A pool robot sucks dirty water through two openings in its belly. Design the piece that lines one of them, from the outside of the bottom plate up to the chassis floor. We need 40,000 a year.

Datum: pool floor under the robot's centre, mm. The bottom plate lies from z 21 to 23.5. Its opening runs from x 55.6 to 85.4 and y -126.4 to -5.6, with a 12 mm hole beside it at (41, -66). Through that hole you reach a 7 mm chassis boss, end face at z 24.5, core hole 2.8 for a 3.5 mm thread-forming screw. The chassis floor's underside is at z 36; its inlet spans x 62 to 84, y -112 to -12. Stay above z 17, where the skids end.

Flow is about 9.5 m³/h, with sand and leaves, in chlorinated water. The piece must come off from below for cleaning.

The piece has to bridge 15 mm from the plate's underside to the chassis floor, so it becomes a sleeve with a flange. The passage is 25 × 116 mm: 9.5 / 3600 / 0.0029 = 0.9 m/s. Its 2 mm walls leave 0.4 mm to the plate's opening and end 0.3 mm short of the chassis floor, so the sleeve never holds the flange off the plate.

The flange is 1.8 mm thick and overlaps the opening by at least 1.6 mm. Its underside stands at z 19.2, above the skids. A tab carries one screw in a sunk well, whose end sits on the chassis boss; a single screw frees the piece. Two openings in the tab leave a narrow web between them.

ASA, injection moulded, stands sun and pool water. The tool parts under the flange, and 1° of draft lets the core form passage and well together.

The model, in build123d:

```python
"""Intake. A sleeve with a flange and a tab; it reaches through the bottom plate to the chassis' floor."""

import math
from build123d import *

WALL = 2.5  # thickness of the bottom plate
DRAFT = 1  # degrees, on walls
CLEAR = 3.9
WELL = 7.4
PLATE_Z = 21
FLOOR_Z = 36
INTAKE_SCREW = (41, -66)
INTAKE, INTAKE_T = (58, 83, -124, -8), 1.8


def tan(degrees):
    return math.tan(math.radians(degrees))


def oblong(u0, u1, v0, v1, r=0):
    return [(u0, v0, r), (u1, v0, r), (u1, v1, r), (u0, v1, r)]


def place(axis, u, v, w):
    """The point at w along the axis; u and v are the two other coordinates in the order x, y, z."""
    return Vector({"x": (w, u, v), "y": (u, w, v), "z": (u, v, w)}[axis])


def outline(points, axis="z", at=0, inset=0):
    """A closed wire square to the axis, through corners (u, v) or (u, v, radius), drawn in by inset."""
    spots = [Vector(p[0], p[1]) for p in points]
    hand = math.copysign(1, sum(a.cross(b).Z for a, b in zip(spots, spots[1:] + spots[:1])))
    runs = []
    for k, p in enumerate(points):
        before, after = (spots[k] - spots[k - 1]).normalized(), (spots[(k + 1) % len(spots)] - spots[k]).normalized()
        turn = math.atan2(before.cross(after).Z, before.dot(after))
        inward = Vector(0, 0, hand).cross(before + after).normalized()
        corner, convex = spots[k] + inward * (inset / math.cos(turn / 2)), math.copysign(1, turn * hand)
        if len(p) > 2 and p[2] and abs(turn) > 1e-4:
            radius = max(p[2] - convex * inset, 0.3)
            reach, sag = radius * abs(math.tan(turn / 2)), radius * (1 / math.cos(turn / 2) - 1)
            runs.append([corner - before * reach, corner + inward * (convex * sag), corner + after * reach])
        else:
            runs.append([corner])
    runs, edges = [[place(axis, q.X, q.Y, at) for q in run] for run in runs], []
    for run, following in zip(runs, runs[1:] + runs[:1]):
        if len(run) == 3:
            edges.append(Edge.make_three_point_arc(*run))
        edges.append(Edge.make_line(run[-1], following[0]))
    return Wire(edges)


def prism(points, axis, start, end, draft=0, inset=0):
    """An outline extruded along the axis from start to end, narrowing by the draft (widening if that is negative)."""
    first = outline(points, axis, start, inset)
    if not draft:
        return Solid.extrude(Face(first), place(axis, 0, 0, end - start))
    return Solid.make_loft([first, outline(points, axis, end, inset + abs(end - start) * tan(draft))], ruled=True)


def post(at, axis, start, end, d, draft=0):
    """A round boss or hole of diameter d at start, narrowing by the draft toward end."""
    plane, length = Plane(place(axis, *at, start), z_dir=place(axis, 0, 0, end - start)), abs(end - start)
    return Solid.make_cone(d / 2, d / 2 - length * tan(draft), length, plane) if draft else Solid.make_cylinder(d / 2, length, plane)


(x0, x1, y0, y1), (sx, sy), low = INTAKE, INTAKE_SCREW, PLATE_Z - INTAKE_T
with BuildPart() as intake:
    add(prism([(x0 - 4.5, y0 - 5, 3), (x1 + 4.5, y0 - 5, 3), (x1 + 4.5, y1 + 5, 3), (x0 - 4.5, y1 + 5, 3), (x0 - 4.5, sy + 24, 3), (sx - 12, sy, 7),
               (x0 - 4.5, sy - 24, 3)], "z", low, PLATE_Z))
    add([prism(oblong(*INTAKE, 2), "z", PLATE_Z - 1, FLOOR_Z - 0.3, DRAFT, -2), post(INTAKE_SCREW, "z", PLATE_Z - 1, PLATE_Z + WALL + 1, WELL + 4, DRAFT)])
    add([prism(oblong(*INTAKE, 2), "z", low, FLOOR_Z, DRAFT), post(INTAKE_SCREW, "z", PLATE_Z + 1.5, low - 1, WELL, -DRAFT), post(INTAKE_SCREW, "z", low, 30, CLEAR)],
        mode=Mode.SUBTRACT)
    add([prism([(sx + 7, sy + s * 1.2), (x0 - 4, sy + s * 1.2), (x0 - 4, sy + s * 17), (sx + 7, sy + s * 10)], "z", low - 1, PLATE_Z + 1) for s in (-1, 1)],
        mode=Mode.SUBTRACT)

result = intake.part
```
